This is the stationary ring of a sealed ball bearing that swivels in its housing, where friction must hold its angle. Take the plane of the balls as datum.

The housing's seat is a sphere of 46.99 reaching 7 either side. A grease groove, 2 wide, runs round it 4.4 to one side, and grease must get from there to the balls. The ring enters edgewise through slots 16.8 wide at the narrowest place it passes.

Inside run eight balls of 7.938 on a 33 pitch circle. The inner raceway is 25.05 at its bottom, and the total radial play should be 0.024.

Each end takes a seal washer, 41.5 across and 0.35 thick, with its inner face 5.7 from datum. On it lies the 0.35 rim of a steel shield, which is pressed flat and spreads to 42.4; the ring must then hold it for good.

Worst loads are 6,600 N radial and 1,650 N thrust. We need 20,000 a year.

Rolling contact at 6,600 N needs hard steel, so the ring is 100Cr6, forged, turned, hardened and ground. The outside is a 47 sphere, 0.01 over the seat, so friction keeps its angle. It is 14 wide, to match the seat and pass the slots, with edges rounded 0.5 to lead it in.

The raceway radius is 4.15, 52% of the ball, and its bottom is 40.95, which gives the 0.024 play. Shoulders of 38 stand about 1.5 high to take thrust.

Two 1.5 grease holes at 4.4 open on the shoulder, about 0.5 clear of both raceway and seal seat. They are drilled before hardening.

Each end has a 41.6 seat for the washer and a groove of 42.6 for the shield. The groove's outer flank slopes 20 degrees, so the spreading rim wedges down onto the washer.

CAD program (OpenSCAD, mm):

```openscad
// Outer ring.

$fn = 144;

SPHERE_D = 47;  // ISO 9628 insert 204
RING_W = 14;
RING_R = 0.5;  // leads the sphere into its seat
BALL_D = 7.938;
PITCH_D = 33;
RACE_R = 4.15;  // 52% of the ball
RADIAL_PLAY = 0.024;  // class C3
OUTER_LAND_D = 38;
FEED_D = 1.5;  // grease holes
FEED_Z = 4.4;
FACE_Z = RING_W / 2;
OUTER_RACE_CENTRE = (PITCH_D + BALL_D) / 2 + RADIAL_PLAY / 4 - RACE_R;
SHEET = 0.35;
SEAL_SEAT_D = 41.6;
SEAL_SEAT_Z = 5.7;
RIM_D = 42.4;
RIM_GROOVE_D = 42.6;
RIM_GROOVE_W = 0.4;
FLANK_ANGLE = 20;
RIM_Z = SEAL_SEAT_Z + SHEET;
FLANK = tan(FLANK_ANGLE);
FLANK_Z = RIM_Z + SHEET + (RIM_D - SEAL_SEAT_D) / 2 * FLANK;  // at the groove's mouth; further out it wedges the rim onto the seal washer
eps = 0.01;

mouth = SEAL_SEAT_D / 2;
bottom = RIM_GROOVE_D / 2;
low = FLANK_Z - (bottom - mouth) * FLANK;
groove = [
    [mouth - eps, FLANK_Z],
    [mouth, FLANK_Z],
    [bottom, low],
    [bottom, low - RIM_GROOVE_W],
    [mouth - eps, low - RIM_GROOVE_W]
];

module blank() {
    offset(r = RING_R)
        intersection() {
            circle(SPHERE_D / 2 - RING_R);
            translate([OUTER_LAND_D / 2 + RING_R, -FACE_Z + RING_R])
                square([SPHERE_D, RING_W - 2 * RING_R]);
        }
}

module section() {
    difference() {
        blank();
        translate([OUTER_RACE_CENTRE, 0])
            circle(RACE_R);
        for (side = [0, 1])
            mirror([0, side]) {
                translate([0, SEAL_SEAT_Z])
                    square([mouth, FACE_Z - SEAL_SEAT_Z + eps]);
                polygon(groove);
            }
    }
}

difference() {
    rotate_extrude()
        section();
    translate([0, 0, FEED_Z])
        rotate([0, 90, 0])
            cylinder(d = FEED_D, h = SPHERE_D, center = true);
}
```
